A clockwork toy robot of about 50 g walks on two legs driven half a turn apart, and its right leg must carry it alone, with the weight over the robot's middle plane, whenever the other foot is lifted. The leg hangs on a 6.0 mm eccentric journal of 1.3 mm throw and is steered by a fixed 2.8 mm boss 12.6 mm above the crank axis; outward from the middle plane, the motor's face is at 5.9 mm, the journal's flange at 8.15 mm, and the slot in the body's floor, 10.4 to 11.7 mm below the crank axis, is open from 5.55 to 10.0 mm. The ground is 40.9 mm below the journal's centre, the opposite foot's sole begins 5.2 mm beyond the middle plane, a 30 N push on the body 16.3 mm out may come down through this leg, and 200,000 are needed a year.

The leg has to be crank rod, guide and foot at once, so it is one moulding of polyarylamide with 50% glass, hollow in boot and shin with 1.3 mm walls.

A 2 mm plate fits between motor and flange with 0.25 mm to spare. It has a 6.2 mm eye for the journal and a 3.0 mm slot for the boss. The boss needs slot centres from 11.3 to 13.9 mm above the eye; the slot runs from 7.6 to 14.0. Below the eye the plate thickens to 3.2 mm.

The sole is 18.2 × 31.4 mm and starts 5.2 mm from the middle plane, so alone it would let the robot fall inward. Two bars, 9.4 mm long, reach 4.2 mm past that plane. They are 1.3 mm thick, and the 2.6 mm lift carries them over the other foot's.

The 30 N push sets the material. Its offset gives 30 × 9.3 = 279 N mm, and the 2.8 × 2 mm section beside the eye would see up to 150 MPa if the body's slot took no share. That is almost four times the 40 MPa or so at which ABS yields, so an ABS leg may break there. Polyarylamide with 50% glass breaks near 280 MPa, and 280 / 150 leaves a factor of 1.9. The gate goes in the boot, so that the melt passes the eye on both sides and joins above it; a weld line beside the eye might keep only half the strength, 140 MPa, which is too little. The mould runs at 120 to 140 °C and is cut for this material's small shrinkage. The leg weighs 4.0 g, against 2.5 g in ABS.

CAD program (build123d, mm):

```python
"""Right leg. X points rearward, Y up and Z to the robot's left. The origin lies on the robot's middle plane, level with the journal's centre, so the leg is at negative Z."""

from functools import cache
from build123d import *

WALL = 1.3
DRAFT = 1.0
RIB_DRAFT = 0.55
SHUT_OFF = 3.0  # lean of the edges of windows, where the mould's halves shut on each other
INNER_R = WALL / 2
PLAY = 0.2  # running fits, on the diameter
LEG_LONG, THROW, GUIDE = 40.9, 1.3, 12.6  # each foot lifts 2.6 and swings 5.9 degrees each way
LEG_IN, SOLE_OUT, BOOT_OUT, SHIN_OUT = 5.2, 23.4, 19.3, 12.9
SOLE, SOLE_THICK = (-17.4, 14.0), 2.0
BOOT, BOOT_HIGH = (-13.9, 9.6), 10.2
SHIN_Y, SHIN_DEEP, SHIN_HIGH = -1.0, 10.2, 26.6
KNEE_HIGH, KNEE_D, KNEE_CAP_D = 19.0, 12.2, 6.6
TOE_BAR_WIDE, TOE_BAR_THICK, TOE_BAR_LONG = 1.6, 1.3, 9.4
THIGH_X, THIGH_HALF, THIGH_THICK = (6.0, 8.0), 4.5, 3.2  # thicker below the eye
ECCENTRIC_D = 6.0
GUIDE_D = 2.8
FINE = 0.3
GREAT_TEETH = 48
CRANK_PINION = 12


def centres(module, *teeth):
    return module * sum(teeth) / 2


CRANK = (0, -centres(FINE, GREAT_TEETH, CRANK_PINION))  # the crank axis, from the motor's winding shaft above it


def outline(points):
    face = Face(Wire.make_polygon([(x, y, 0) for x, y in points]))
    return face if face.normal_at().Z > 0 else -face


def rect(x0, x1, y0, y1, r=0):
    face = outline([(x0, y0), (x1, y0), (x1, y1), (x0, y1)])
    return face.fillet_2d(r, face.vertices()) if r else face


def disc(d, at=(0, 0)):
    return Face(Wire.make_circle(d / 2, Plane((*at, 0))))


def prism(sketch, z0, z1, draft=0):
    """The sketch, true at z0 and extruded to z1; it narrows on the way by the draft."""
    solids = []
    for face in sketch.faces():
        solid = Solid.extrude(Pos(0, 0, z0) * face, (0, 0, z1 - z0))
        if draft:
            sides = [f for f in solid.faces() if f.bounding_box().size.Z > abs(z1 - z0) / 2]
            solid = solid.draft(sides, Plane((0, 0, z0), z_dir=(0, 0, z1 - z0)), draft)
        solids.append(solid)
    return solids[0] if len(solids) == 1 else Compound(solids)


def turned(points, axis=Axis.Z):
    """A profile of (radius, length), revolved about X, Y or Z."""
    spots = {"X": lambda r, s: (s, r, 0), "Y": lambda r, s: (r, s, 0), "Z": lambda r, s: (r, 0, s)}["XYZ"[list(axis.direction).index(1)]]
    return Solid.revolve(Face(Wire.make_polygon([spots(*p) for p in points])), 360, axis)


def cut(shapes):
    add(shapes, mode=Mode.SUBTRACT)


def level(shape, z):
    return shape.edges().filter_by(lambda e: abs(e.bounding_box().min.Z - z) < 1e-3 and e.bounding_box().size.Z < 1e-3)


def bore(d, z0, z1, at=(0, 0), lead=0.2):
    """A hole with a lead-in at z0."""
    way = 1 if z1 > z0 else -1
    return Pos(*at) * turned([(0, z0), (d / 2 + lead, z0), (d / 2, z0 + way * lead), (d / 2, z1), (0, z1)])


def boot(wall=0.0):
    """Boot and shin, or with wall their hollow, which is open below and on the inner side."""
    sole = -LEG_LONG
    shoe = prism(rect(*BOOT, sole - 2 if wall else sole + 1, sole + BOOT_HIGH - wall), LEG_IN, BOOT_OUT - wall, DRAFT)
    if wall:
        shoe = (shoe & prism(rect(BOOT[0] + wall, BOOT[1] - wall, sole - 1, sole + 2 * BOOT_HIGH), LEG_IN, BOOT_OUT, SHUT_OFF)).solid()
    shoe = shoe.fillet(5 - wall, shoe.faces().sort_by(Axis.Z)[-1].edges().sort_by(Axis.X)[::3])
    shoe = shoe.fillet(3 - wall, [e for e in shoe.faces().sort_by(Axis.Y)[-1].edges() if e.bounding_box().max.Z > LEG_IN + 1])
    half = SHIN_DEEP / 2 - wall
    shin = prism(rect(SHIN_Y - half, SHIN_Y + half, sole + BOOT_HIGH - 2, sole + SHIN_HIGH - wall, 1.4 - 0.4 * wall), LEG_IN, SHIN_OUT - wall, DRAFT)
    knee = prism(disc(KNEE_D - 2 * wall, (SHIN_Y, sole + KNEE_HIGH)), LEG_IN, SHIN_OUT - wall, DRAFT)
    shin, knee = (s.fillet(INNER_R if wall else 0.5, level(s, SHIN_OUT - wall)) for s in (shin, knee))
    return shoe + shin + knee


def thigh():
    top, eye = GUIDE + THROW + 2.5, THIGH_HALF
    plate = outline([(SHIN_Y - 3.8, SHIN_HIGH - LEG_LONG - 0.6), (SHIN_Y + 4.4, SHIN_HIGH - LEG_LONG - 0.6), (eye, -3), (eye, top), (-eye, top), (-eye, -3)])
    return plate.fillet_2d(eye - 0.6, plate.vertices().group_by(Axis.Y)[-1])


@cache
def make_left_leg():
    sole = -LEG_LONG
    with BuildPart() as leg:
        add(prism(rect(*SOLE, sole, sole + SOLE_THICK), LEG_IN, SOLE_OUT, RIB_DRAFT))
        fillet(level(leg.part, SOLE_OUT).sort_by(Axis.X)[::3], 1.7)
        fillet([e for f in leg.faces().sort_by(Axis.Y)[:: len(leg.faces()) - 1] for e in f.edges() if e.bounding_box().max.Z > LEG_IN + 1], 0.6)
        add(boot())
        cap = prism(disc(KNEE_CAP_D, (SHIN_Y, sole + KNEE_HIGH)), SHIN_OUT - 0.2, SHIN_OUT + 1, 5)
        add(cap.fillet(0.4, level(cap, SHIN_OUT + 1)))
        add(prism(thigh(), *THIGH_X))
        add(prism(thigh() & rect(-10, 10, sole, -THIGH_HALF), THIGH_X[1], THIGH_X[0] + THIGH_THICK, DRAFT))
        cut(boot(WALL))
        # Two bars reach under the body, so that one foot carries it
        for x in (SOLE[0] + 0.1, SOLE[1] - TOE_BAR_WIDE - 0.1):
            bar = prism(rect(x, x + TOE_BAR_WIDE, sole + 0.02, sole + 0.02 + TOE_BAR_THICK, 0.6), LEG_IN, LEG_IN - TOE_BAR_LONG, RIB_DRAFT)
            add(bar.fillet(0.4, level(bar, LEG_IN - TOE_BAR_LONG)))
        # Eye for the eccentric; slot for the guide boss, longer below for the winding shaft, which passes through the left leg only
        cut(bore(ECCENTRIC_D + PLAY, THIGH_X[1], THIGH_X[0]))
        with BuildSketch(Plane.XY.offset(THIGH_X[0])):
            SlotCenterPoint((0, (GUIDE - CRANK[1]) / 2), (0, GUIDE + THROW + 0.1), GUIDE_D + PLAY)
        extrude(amount=THIGH_X[1] - THIGH_X[0], mode=Mode.SUBTRACT)
    return leg.part


@cache
def make_right_leg():
    with BuildPart() as leg:
        add(make_left_leg().mirror(Plane.XY))
    return leg.part


# Polyarylamide with 50% glass, gated in the boot; ABS may break beside the eye
result = make_right_leg()
```
